This is the vacuum-side skin of a crystal furnace's water-cooled lid, with vacuum below it and water at 4 bar above. It stands on a flange of 1,600 mm bore and 45 mm height, under an outer dome 1,700 mm across with a crown radius of 1,360 mm, and it meets a neck of 420 mm outside diameter on the furnace axis. Tubes of 80 mm pass through both skins, upright at x = ±415, y = 0; x = ±535, y = -316; and x = ±720, y = 0, and tilted 23° at radius 555 mm and -132°, as does an oblong window duct of 410 x 110 mm, tilted 23° at y = -540; these two lean outward at the top, and their places are those where their axes cross the outer dome's outside; hot argon carries silicon monoxide, whose dust is wiped off after each run, and 200 lids are built a year.

The skin takes 5 bar from outside and must stay thin enough to cool well. A flat disc 10 mm thick, clamped at 1,600 mm, would see 0.75 x 0.5 x (800/10)² = 2,400 MPa, so the skin is domed.

The crown's outer radius is 1,320 mm. At 10 mm thickness the pressure gives 0.5 x 1,320 / (2 x 10) = 33 MPa. A plain crown would buckle at about 0.365·E·(t/R)² = 4 MPa, eight times the load.

A knuckle of 222 mm outside radius leads into a straight skirt, which meets the flange flush with its 1,600 mm bore. The dome runs parallel to the outer one, so the water space stays even, 34 mm with a 6 mm outer skin.

It is spun from a disc of 316L, which suits 200 a year without press tools. The rim and the holes for neck, window and seven tubes are cut afterwards on a portal mill, where they come true to one another. Electropolishing makes the dust easy to wipe off.

The part in CadQuery (millimetres):

```python
"""Inner head. The origin lies on the furnace axis at the flange's underside, 45 below the head's foot."""

from math import acos, cos, degrees, radians, sin, sqrt
import cadquery as cq

FURNACE_BORE, FURNACE_D = 1600, 1700
THROAT = 400  # bore of neck, valve and tube

FLANGE_T = 45
SHELL_WALL = 10
SHIELD_RODS = [(-535, -316), (535, -316)]
CROWN_R, KNUCKLE_R, SKIRT_Z = 1360, 262, 95  # outer head, DIN 28013
KNUCKLE_X = FURNACE_D / 2 - KNUCKLE_R
CROWN_Z = SKIRT_Z - sqrt((CROWN_R - KNUCKLE_R) ** 2 - KNUCKLE_X ** 2)
DOME_Z = lambda r: CROWN_Z + sqrt(CROWN_R ** 2 - r ** 2)
SIGHT_TILT = 23  # window and camera look at the melt
WINDOW_R = 540
WINDOW_FACE = 95
WINDOW_WALL = 15
WINDOW_AT = (
    cq.Location((0, -WINDOW_R, DOME_Z(WINDOW_R)))
    * cq.Location((0, 0, 0), (1, 0, 0), SIGHT_TILT)
    * cq.Location((0, 0, WINDOW_FACE))
)
WINDOW = (300, 40)  # distance between the end centres, end radius
CAMERA_R = 555
CAMERA_AT = (
    cq.Location((0, 0, 0), (0, 0, 1), -132)
    * cq.Location((CAMERA_R, 0, DOME_Z(CAMERA_R)))
    * cq.Location((0, 0, 0), (0, 1, 0), SIGHT_TILT)
    * cq.Location((0, 0, 90))
)
INNER_HEAD_INSET = (FURNACE_D - FURNACE_BORE) / 2 - SHELL_WALL
MANDREL_STEPS = 24  # each arc of a spun head is drawn in so many steps, which lie within 0.1 of it
GAUGE_PORTS = [(-720, 0), (720, 0)]
PORT_D = 80
JACKET_PIPES = [(-415, 0), (415, 0)]
VERTICAL_PORTS = ((JACKET_PIPES, 600), (SHIELD_RODS, 490), (GAUGE_PORTS, 455))


def head_line(depth):
    """The meridian of a torispherical head that lies so deep under the lid's outside, from its crown to its foot."""
    blend, crown = degrees(acos(KNUCKLE_X / (CROWN_R - KNUCKLE_R))), 85

    def arc(x, z, r, start, end, first):
        angles = [radians(start + (end - start) * k / MANDREL_STEPS) for k in range(first, MANDREL_STEPS + 1)]
        return [(x + (r - depth) * cos(a), z + (r - depth) * sin(a)) for a in angles]

    return (
        arc(0, CROWN_Z, CROWN_R, crown, blend, 0)
        + arc(KNUCKLE_X, SKIRT_Z, KNUCKLE_R, blend, 0, 1)
        + [(FURNACE_D / 2 - depth, FLANGE_T)]
    )


def dished_head(inset, wall, neck):
    """A head that lies inset under the lid's outside, with the holes for its ports."""
    outside, inside = head_line(inset), head_line(inset + wall)
    head = (
        cq.Workplane("XZ")
        .polyline(outside + inside[::-1])
        .close()
        .revolve(360, (0, 0), (0, 1))
        .rotate((0, 0, 0), (0, 0, 1), 75)
    )
    head = head.cut(cq.Workplane("XY", origin=(0, 0, SKIRT_Z)).circle(neck / 2).extrude(CROWN_R - SKIRT_Z))

    length, r = WINDOW
    width = 2 * (r + WINDOW_WALL)
    head = head.cut(cq.Workplane(cq.Plane(WINDOW_AT)).slot2D(length + width, width).extrude(-250))

    for places, z in VERTICAL_PORTS:
        ports = cq.Workplane("XY", origin=(0, 0, z)).pushPoints(places).circle(PORT_D / 2).extrude(-300)
        head = head.cut(ports)
    return head.cut(cq.Workplane(cq.Plane(CAMERA_AT)).circle(PORT_D / 2).extrude(-300))


result = dished_head(INNER_HEAD_INSET, SHELL_WALL, THROAT + 2 * SHELL_WALL)
```
